Where a sliding member of a lifting mast reaches the end of its rail, something solid must take the blow ahead of the ball block, whose plastic end cap can't. The rail is 20 mm wide and 17.5 mm high. The block is 44 mm wide, and its mounting face is 30 mm above the rail's foot; a 12 mm plate lies on that face and has two 5.5 mm holes, 32 mm apart, for this part. The end buffer is 40 mm wide but only 15 to 16 mm high. A 5 mm rubber pad with this part's outline is glued to the face that looks toward the buffer. If the drive runs on, each of these parts takes 1,265 N along the rail. Six go into a mast, 1,200 a year.

The buffer is lower than the rail's top, so a plain bar above the rail would pass over it. The part therefore stands astride the rail: two legs, 11 mm wide, reach down to 5 mm above the rail's foot and meet the buffer, through the pad, on both sides. The slot clears the rail by 1 mm all round.

The outline is laser-cut from 12 mm S235. Two M5 holes are tapped into the top edge, 10 mm deep, so that screws through the mounting plate hold it.

Half the push on a leg, 633 N, acts about 8 mm below the slot's top. That bends a section of 11 x 12 mm to 19 MPa. The push also tries to tip the part, 19.5 mm below its seat: 25 N m over 6 mm of half thickness pulls about 2 kN on each M5 screw, which a class 8.8 screw bears.

The model, in CadQuery:

```python
"""Striker. Stands astride the rail ahead of a block, and takes the buffer's push, so that the block's end cap is never touched.
Origin: the middle of the rail's foot, in the face toward the block. Y is the height above the rail's foot; Z runs along the rail, toward the buffer"""

import cadquery as cq

SIDES = (-1, 1)
PITCH = {3: 0.5, 4: 0.7, 5: 0.8, 6: 1, 8: 1.25, 10: 1.5, 12: 1.75, 16: 2}
RAIL_W = 20
RAIL_H = 17.5
BLOCK_W = 44
GUIDE_H = 30
BLOCK_BOLTS = (32, 50)
STRIKER_GAP = 1
STRIKER_T = 12
STRIKER_FOOT = 5


def tapped(start, d, depth):
    """Blind tapped holes: the thread, three pitches more of core hole, and the drill's point."""
    core, deep = round(d - PITCH[d], 1), depth + 3 * PITCH[d]
    return (
        cq.Workplane("XY", origin=start)
        .polyline([
            (0, 0),
            (d / 2, 0),
            (d / 2, -depth),
            (core / 2, -depth),
            (core / 2, -deep),
            (0, -deep - 0.3 * core),
        ])
        .close()
        .revolve(360, (0, 0), (0, 1))
    )


x, gap, top = BLOCK_W / 2, RAIL_W / 2 + STRIKER_GAP, RAIL_H + STRIKER_GAP

part = (
    cq.Workplane("XY")
    .polyline([
        (x, GUIDE_H), (-x, GUIDE_H), (-x, STRIKER_FOOT), (-gap, STRIKER_FOOT),
        (-gap, top), (gap, top), (gap, STRIKER_FOOT), (x, STRIKER_FOOT),
    ])
    .close()
    .extrude(STRIKER_T)
    .edges("|Z")
    .edges(cq.selectors.BoxSelector((-gap - 1, top - 1, 0), (gap + 1, top + 1, STRIKER_T)))
    .fillet(1)
)

for s in SIDES:
    part = part.cut(tapped((s * BLOCK_BOLTS[0] / 2, GUIDE_H, STRIKER_T / 2), 5, 10))

result = part
```
